The upright rod of a wind rotor stands on a turning generator case. This part connects the two and can be undone from the case with hand tools.

- Datum: the top face of the case, height 0, on the rotor's axis.
- Case: a pilot 63.9 mm across and 3 mm high; four M8 threads on a 100 mm circle, the first at −98°.
- Rod: a steel tube with a 6 mm wall. Its end lies at 6 mm, and is ground to 39.57 mm up to 42 mm; above that it grows to 40 mm.
- The lowest cross arm begins at 53 mm.
- Storm: 1,200 N from the side at 561 mm. Braking torque: 70 N m.
- In service the rod bends to and fro once a turn, for years, so the connection must not start a crack where the rod leaves it.
- Water that gets into the rod must be able to drain.
- Outdoors, −20 to +40 °C.
- 2,000 a year.

A weld round the rod where it leaves the foot would sit in the worst of the bending, and would crack there first. So the foot grips the rod by shrinkage. Its bore is 39.5 mm, 0.07 mm under the rod, over some 31 mm. Heated to 300 °C it opens by 39.5 × 0.000012 × 280 = 0.13 mm, and drops on. A 1.5 mm radius eases the bore's upper mouth. The only weld is at the rod's lower end, in a 3 mm bevel reached from beneath.

The storm puts 1,200 N × 0.561 m = 673 N m on four bolts, up to 6.7 kN each. They stand 16 mm outside the hub. The flange is 16 mm thick, but the recess beneath leaves only 10 mm of that to join the hub. There a strip 53 mm wide and 10 mm thick bears 6,700 × 16 / 883 = 121 MPa, about a third of what S355 yields at.

A wide flange with a slim hub suits a drop forging in S355, turned afterwards. A 64 mm recess centres it on the case. It is 6 mm deep, which leaves 3 mm above the pilot for the weld and for water. A 4 mm hole drains that space between two bolts.

The part in OpenSCAD (millimetres):

```openscad
/* Rod foot. */

$fn = 144;
eps = 0.01;
arc_steps = 8;  // in each rounded corner of a section

tool_r = 0.4;  // in the inside corners of turned faces
foot_d = 126;
foot_t = 16;
foot_hub_d = 68;
foot_hub_top_d = 66;
foot_h = 42;
foot_bolts_radius = 50;
foot_bolts_count = 4;
foot_bolts_first = -98;  // the angle of the first bolt
foot_pilot_d = 64;
foot_recess_h = 6;
foot_bore = 39.5;
foot_mouth_r = 1.5;
weld_bevel = 3;
// lets water out of the rod, between two bolts
drain_d = 4;
drain_z = 3.5;
drain_side = 125;
clearance_m8 = 9;  // ISO 273

function unit(v) = v / norm(v);

// The points of an arc of radius r that rounds the corner p between a and b.
function rounded(a, p, b, r) =
    let (
        u = unit(a - p),
        v = unit(b - p),
        half = acos(u * v) / 2,
        centre = p + unit(u + v) * r / sin(half),
        start = p + u * r / tan(half) - centre,
        from = atan2(start[1], start[0]),
        sweep = sign(cross(p - a, b - p)) * (180 - 2 * half)
    )
    [for (k = [0 : arc_steps])
        let (angle = from + sweep * k / arc_steps)
        centre + r * [cos(angle), sin(angle)]];

// The half section of a round piece, from corners [diameter, z] or [diameter, z, radius].
module half_section(corners) {
    n = len(corners);
    points = [for (c = corners) [c[0] / 2, c[1]]];
    polygon([for (i = [0 : n - 1])
        each len(corners[i]) > 2
            ? rounded(points[(i + n - 1) % n], points[i], points[(i + 1) % n], corners[i][2])
            : [points[i]]]);
}

// Puts its children on the bolt circle.
module circle_of(radius, count, first) {
    for (k = [0 : count - 1])
        rotate([0, 0, first + 360 * k / count])
            translate([radius, 0, 0])
                children();
}

module foot() {
    difference() {
        rotate_extrude()
            half_section([
                [foot_pilot_d, 0, 0.5],
                [foot_d, 0, 1],
                [foot_d, foot_t, 1.5],
                [foot_hub_d, foot_t, 3],
                [foot_hub_top_d, foot_h, 3],
                [foot_bore, foot_h, foot_mouth_r],
                [foot_bore, foot_recess_h + weld_bevel],
                [foot_bore + 2 * weld_bevel, foot_recess_h],
                [foot_pilot_d, foot_recess_h, tool_r]
            ]);

        translate([0, 0, drain_z])
            rotate([0, 90, drain_side])
                cylinder(d = drain_d, h = foot_d);

        circle_of(foot_bolts_radius, foot_bolts_count, foot_bolts_first)
            translate([0, 0, -eps])
                cylinder(d = clearance_m8, h = foot_t + 2 * eps);
    }
}

foot();
```
